Two of these covers close the gear and wiring spaces in the arms of a rolling camera head: 600 a year, sealed to 10 m of water.

Measure x forward from the fork's rear face, z from the arm's middle, and y outward from the arm's flat face.
- Opening in the arm: x = 10.5 to 115.5, z = ±17.5, corner radius 7.5.
- Gears, a motor and wires inside stand up to 7.8 mm out of the face.
- M2.5 threads in the arm at (4.2, 0), and at x = 12, 62 and 114, z = ±25.5.
- At x = 122 the fork's own nose begins, and the cover must run flush into it. The nose is 34 mm high each way from the middle up to y = 1.6, then slopes in to 19.5 mm at y = 10.

The cover comes off for service.

The nose fixes the outside: a bevelled shell 10 mm deep, ending 0.2 mm short of it. The hollow matches the arm's opening and is 8 mm deep, which clears the gears by 0.2 mm and leaves a 2 mm skin.

Water at 10 m gives 0.1 x 35² / 8 = 15.3 N mm per mm across the hollow. The skin is thinnest, 1.6 mm, under a shallow recess in the outer face, and sees 15.3 x 6 / 1.6² = 36 MPa. 6061 carries that easily. It is milled from plate: sealing face and hollow first, then the outside.

A groove 2 wide and 1.1 deep takes a 1.5 mm O-ring cord round the hollow. All seven screws lie outside it, so none needs its own seal. Their heads are sunk to 3 mm above the joint.

The part in build123d (millimetres):

```python
"""Arm cover. Here the fork's rear face lies at x = 224 and the arm's flat face at y = 36; z is the brief's."""

import math
from functools import cache
from build123d import *

FORK_REAR = 224
NOSE_FROM = 346
ARM_OUT = 36
HEAD_Y = 46
HEAD_H = 34
CLEAR = {2: 2.4, 2.5: 2.9, 3: 3.4, 4: 4.5, 5: 5.5, 6: 6.6, 8: 9}
X, Y, Z = Vector(1, 0, 0), Vector(0, 1, 0), Vector(0, 0, 1)
CUT, BOTH = Mode.SUBTRACT, (1, -1)
FOOT = (Align.CENTER, Align.CENTER, Align.MIN)


def spot(x, y, z, way=Z):
    """A place on a face; its z points out of the face."""
    return Plane((x, y, z), x_dir=Y if abs(way.X) > 0.99 else X if abs(way.X) < 0.01 else Y, z_dir=way).location


def outline(points, radius=0):
    """A face through corners (x, y) or (x, y, radius)."""
    corners, ends = [Vector(p[0], p[1]) for p in points], []
    for k, p in enumerate(points):
        r, here = p[2] if len(p) > 2 else radius, corners[k]
        back, on = (corners[k - 1] - here).normalized(), (corners[(k + 1) % len(points)] - here).normalized()
        half = math.radians(back.get_angle(on)) / 2
        reach = r / math.tan(half)
        ends.append((here + back * reach, here + (back + on).normalized() * (r / math.sin(half) - r) if r else None, here + on * reach))
    edges = []
    for (a, middle, b), (following, _, _) in zip(ends, ends[1:] + ends[:1]):
        edges += [Edge.make_three_point_arc(a, middle, b)] if middle else []
        edges += [Edge.make_line(b, following)] if (following - b).length > 1e-6 else []
    return Face(Wire(edges))


def oblong(u0, u1, v0, v1, radius=0):
    return outline([(u0, v0), (u1, v0), (u1, v1), (u0, v1)], radius)


def prism(axis, a, b, *faces, mode=Mode.ADD):
    """Extrudes faces from a to b along x (drawn in y, z), y (in x, z) or z (in x, y)."""
    low, high = sorted((a, b))
    plane = {"x": Plane.YZ.offset(low), "y": Plane.XZ.offset(-high), "z": Plane.XY.offset(low)}[axis]
    extrude([plane * face for face in faces], amount=high - low, dir=plane.z_dir, mode=mode)


def rounds(places, d, start, end, mode=Mode.ADD):
    """Cylinders from start to end below each place."""
    with Locations(*[place * Pos(0, 0, -end) for place in places]):
        Cylinder(d / 2, end - start, align=FOOT, mode=mode)


def holes(places, d, start, end):
    rounds(places, d, start, end, CUT)


def band(loop, width):
    """The face between two offsets of a loop (u0, u1, v0, v1, radius)."""
    u0, u1, v0, v1, r = loop
    outer, inner = (oblong(u0 - g, u1 + g, v0 - g, v1 + g, r + g) for g in (width / 2, -width / 2))
    return Face(outer.outer_wire(), [inner.outer_wire()])


CHAMFER_Y, FLAT_Z = HEAD_Y - 14.5 * math.tan(math.radians(30)), HEAD_H - 14.5
ARM_LOOP, ARM_POCKET = (232, 342, -20, 20, 10), (234.5, 339.5, -17.5, 17.5, 7.5)
ARM_SCREWS = [spot(x, ARM_OUT + 3, z, Y) for x, z in [(228.2, 0), *[(x, s * 25.5) for x in (236, 286, 338) for s in BOTH]]]


def arm_section(s, inner):
    return outline([(s * y, z) for y, z in ((inner, -HEAD_H), (CHAMFER_Y, -HEAD_H), (HEAD_Y, -FLAT_Z), (HEAD_Y, FLAT_Z), (CHAMFER_Y, HEAD_H), (inner, HEAD_H))])


@cache
def make_arm_cover():
    with BuildPart() as cover:
        prism("x", FORK_REAR, NOSE_FROM - 0.2, arm_section(1, ARM_OUT))
        prism("y", ARM_OUT, HEAD_Y - 2, oblong(*ARM_POCKET), mode=CUT)
        prism("y", ARM_OUT, ARM_OUT + 1.1, band(ARM_LOOP, 2), mode=CUT)
        prism("y", HEAD_Y - 0.4, HEAD_Y, oblong(299, 339, -12.5, 12.5, 7), mode=CUT)
        holes(ARM_SCREWS, 5, -8, 0)
        holes(ARM_SCREWS, CLEAR[2.5], 0, 3)
    return cover.part


result = make_arm_cover()
```
